- Guides the piston rod of a small air gripper, holds its seal, and seats a return spring.
- Datum: the top of the housing's seat, on the rod's axis; depths run downward, in mm.
- Housing: blind seat 11.5 H7, 3.1 deep, in aluminium; a 5.2 hole in its top passes the rod. The joint must stay airtight at 6.5 bar from 5 to 90 °C.
- Rod: 4.96 across, ground, hard; it slides 2.98. Side thrust is up to 246 N, acting 3.5 to 6.5 above the datum. With it comes an upward force of 267 N, 5.4 off the axis, which cancels part of the tilt.
- Seal: O-ring 4.8 × 1.5 at the top end.
- Spring: 11 outside, 8.2 inside. It presses upward with up to 91 N, from a seat 2.5 below the datum, and needs guiding inside.
- Piston hub: rises to 15.9 below the datum.
- 1,500 a year.

A hard rod with high edge pressure and little grease suits phosphor bronze. The bush is turned in one chucking, so head, gland and bearing run true to each other.

The side thrust acts beyond the bearing's end, so length matters most. At 12.5 mm overall the bush stays 3.4 mm clear of the rising hub and gives 10.5 mm of bearing. The mean pressure is 246 / (5 × 10.5) = 4.7 MPa; with the tilt I estimate a peak of 26 MPa.

The head is 11.55 h7, which is 0.014 to 0.050 mm tight in its seat. Aluminium grows more than bronze, but 70 °C of warming takes only about 0.005 mm. A 15° lead starts the press fit.

A gland of 7.6 × 1.8 mm in the top squeezes the O-ring by 12 percent, and the housing closes it. The 7.6 mm outside guides the spring with 0.3 mm of play a side.

CAD program (FreeCAD, mm):

```python
"""Rod bush."""

import math
import FreeCAD as App
import Part
from FreeCAD import Vector

edge_break = 0.2
lead_in = 0.3
rod_bore = 5
bush_seat, bush_press, bush_head = 11.5, 0.05, 2.5  # head h7 in a seat of 11.5 H7
bush_d, bush_length = 7.6, 12.5
bush_lead, bush_lead_angle = 0.4, 15
gland_d = 7.6
gland_depth = 1.8

# The origin lies on top of the head
head, lead = (bush_seat + bush_press) / 2, bush_lead * math.tan(math.radians(bush_lead_angle))
outline = [
    (rod_bore / 2, -bush_length),
    (bush_d / 2 - lead_in, -bush_length),
    (bush_d / 2, lead_in - bush_length),
    (bush_d / 2, -bush_head),
    (head, -bush_head),
    (head, -bush_lead),
    (head - lead, 0),
    # Gland of the rod seal, and the bearing
    (gland_d / 2 + edge_break, 0),
    (gland_d / 2, -edge_break),
    (gland_d / 2, -gland_depth),
    (rod_bore / 2 + edge_break, -gland_depth),
    (rod_bore / 2, -gland_depth - edge_break),
]
points = [Vector(x, 0, z) for x, z in outline]
profile = Part.Face(Part.makePolygon(points + points[:1]))
bush = profile.revolve(Vector(0, 0, 0), Vector(0, 0, 1), 360)

result = bush
Part.show(result)
```
